Inside a switch cabinet, steel angle rails run through slots in the clear screens that cover live parts. Each rail is 30 × 30 × 2 mm with a 2 mm inside bend radius. The screen clears it by 3 mm, but the open corner between its legs would let a finger slide along the rail and past the screen.

Design the piece that closes this corner. A 12 mm test finger must not pass. Take the rail's outer corner as datum: the free space runs from 2 to 30 mm along both legs. Both legs have 9 mm holes every 25 mm, with M8 nuts in some of them, so the piece has to stand midway between two holes. It carries no load beyond a push by hand. The rails are painted with the frame. We need 800 a year.

The piece only has to block an opening, so a flat plate across the angle is enough. I make it 28 × 28 mm, which fills the space between the legs and ends flush with their edges. A finger finds no gap at either side.

It is laser cut from 2 mm DC01, the rail's own thickness, so the two weld together easily. It is welded in before the frame is painted, and needs no screws or holes of its own.

The inner corner is cut off by 4 mm. The rail's 2 mm bend radius would otherwise keep the plate from seating on both legs, and the small triangle left open is far too narrow for a finger. The opposite corner is cut off by 4 mm as well.

At 2 mm thick and midway between holes, it leaves 7 mm to the edge of each 9 mm hole.

The model, in build123d:

```python
"""Rail gusset. Welded into a side rail where that passes through a screen, so that no finger gets along it."""

from build123d import *

SIDE_RAIL = 30
SIDE_T = 2


def patch(xs, ys, r=0):
    """A rectangle between two x and two y, with the corner radius r."""
    with BuildSketch() as sketch:
        with Locations((sum(xs) / 2, sum(ys) / 2)):
            Rectangle(abs(xs[1] - xs[0]), abs(ys[1] - ys[0]))
        if r:
            fillet(sketch.vertices(), r)
    return sketch.sketch


with BuildPart() as piece:
    extrude(Plane.XZ * patch((SIDE_T, SIDE_RAIL), (-SIDE_RAIL, -SIDE_T)), SIDE_T / 2, both=True)
    corners = piece.edges().filter_by(Axis.Y).sort_by_distance((0, 0, 0))
    chamfer([corners[0], corners[-1]], 4)

result = piece.part
```
